- Carries the cross travel of a linear robot above a moulding machine.
- Datum: centre of the pedestal's top, a welded box 160 mm wide and 300 mm long along the travel.
- Two rail carriers are welded on top, with their centres 75 mm to one side and 80 mm to the other. The 1700 mm rails reach from -375 to +1325 mm along the travel.
- Moving load: about 143 kg. At the far end it hangs 1230 mm from the datum, with its centre 755 mm to one side.
- The arm is about 1 m to the side and should sag by no more than 2 mm from twist.
- Two cables and an air hose run lengthwise and need protection.
- 150 a year.

The load hangs far to one side, so twist matters more than bending: 143 kg × 9.81 × 0.755 m = 1059 Nm. An open section would be far too soft. I take a closed rectangular tube of S235, 200 x 100 x 6 mm.

Over the 1080 mm beyond the pedestal, it twists by about 1 mrad, or 1 mm at the arm, within the 2 mm allowed. Bending from the moving load adds about 13 MPa in the tube alone, so stiffness sets the size, not strength.

The 200 mm width covers the pedestal with 20 mm to spare on each side for welding, and supports both rail carriers directly. At 1730 mm, the tube is 15 mm longer than the rails at each end.

The stock section only needs sawing to length. Its hollow inside takes the cables and the hose.

CAD program (CadQuery, mm):

```python
"""Beam, drawn where it stands in the machine: the centre of the pedestal's top lies at (135, 0, 2180), y runs along the travel and z points up."""

import cadquery as cq

BEAM_X0, BEAM_X1, BEAM_Y0, BEAM_Y1, BEAM_Z0, BEAM_Z1 = 35, 235, -390, 1340, 2180, 2280
wall = 6

width, length, height = BEAM_X1 - BEAM_X0, BEAM_Y1 - BEAM_Y0, BEAM_Z1 - BEAM_Z0
centre = ((BEAM_X0 + BEAM_X1) / 2, (BEAM_Y0 + BEAM_Y1) / 2, (BEAM_Z0 + BEAM_Z1) / 2)

bore = (
    cq.Workplane("XY", origin=centre)
    .box(width - 2 * wall, length, height - 2 * wall)
    .edges("|Y")
    .fillet(wall)
)

result = (
    cq.Workplane("XY", origin=centre)
    .box(width, length, height)
    .edges("|Y")
    .fillet(2 * wall)
    .cut(bore)
)
```
